An encoder outside a backpack's side plate sends its lead inside, close past a running toothed belt. This part takes the lead through the plate and keeps it off the belt. Datum: the plate's outer face and the middle of the opening.

- The plate is 3 mm thick aluminium; its opening can be cut to suit.
- The lead is 3 mm thick. The plug on its end needs a clear passage of 7 mm across and 14 mm upright.
- The belt runs 11.5 to 20.5 mm behind the datum face, and its pulley reaches to 22 mm.
- The belt's back passes 9.4 mm from the opening's middle, on a line 29 degrees off upright.
- The lead must not chafe where it bends outside.
- 24 a year.

A plain grommet would protect the lead in the plate but leave it free to touch the belt 8.5 mm further in. So the guide is a tube, 26 mm long from the plate's outer face, which ends 4 mm beyond the pulley.

Its bore is the 7 x 14 mm that the plug needs. With 1.5 mm walls the outside is 10 x 17 mm, and its rounded corner clears the belt's back by 2 mm. A thicker wall would eat into that gap.

A flange, 13 x 20 mm and 1.5 mm thick, stops the tube on the plate's outer face and gives the glue a seat. The bore's outer mouth is rounded by 1 mm for the bending lead. A 0.5 mm chamfer at the other end helps the tube into its opening.

Powder-printed PA12 suits 24 small tubes a year: it needs no mould, doesn't conduct and is smooth enough for a cable.

The part in FreeCAD (millimetres):

```python
"""Lead guide."""

import FreeCAD as App
import Part
from FreeCAD import Vector

GUIDE_BORE = (7, 14)
GUIDE_WALL = 1.5
GUIDE_L = 26


def guide_outline(grow, z, height):
    """The lead guide's bore, or an outline so much outside it."""
    x = GUIDE_BORE[0] + 2 * grow
    y = GUIDE_BORE[1] + 2 * grow
    block = Part.makeBox(x, y, height, Vector(-x / 2, -y / 2, z))
    corners = [e for e in block.Edges if e.BoundBox.ZLength > height / 2]
    return block.makeFillet(1.5 + grow, corners)


def rim_edges(shape, z, inner):
    """The edges at height z, around the bore or around the outside."""
    edges = []
    for e in shape.Edges:
        c = e.CenterOfMass
        in_bore = abs(c.x) < GUIDE_BORE[0] / 2 + 0.01 and abs(c.y) < GUIDE_BORE[1] / 2 + 0.01
        if abs(c.z - z) < 0.001 and in_bore == inner:
            edges.append(e)
    return edges


def make_lead_guide():
    """Passes a drum encoder's plug through the side plate, and carries its lead past the running belt."""
    guide = guide_outline(2 * GUIDE_WALL, 0, GUIDE_WALL)
    guide = guide.fuse(guide_outline(GUIDE_WALL, -GUIDE_L, GUIDE_L)).removeSplitter()
    guide = guide.cut(guide_outline(0, -GUIDE_L - 1, GUIDE_L + GUIDE_WALL + 2))
    guide = guide.makeFillet(1, rim_edges(guide, GUIDE_WALL, True))
    guide = guide.makeChamfer(0.5, rim_edges(guide, -GUIDE_L, False))
    return guide


result = make_lead_guide()
Part.show(result)
```
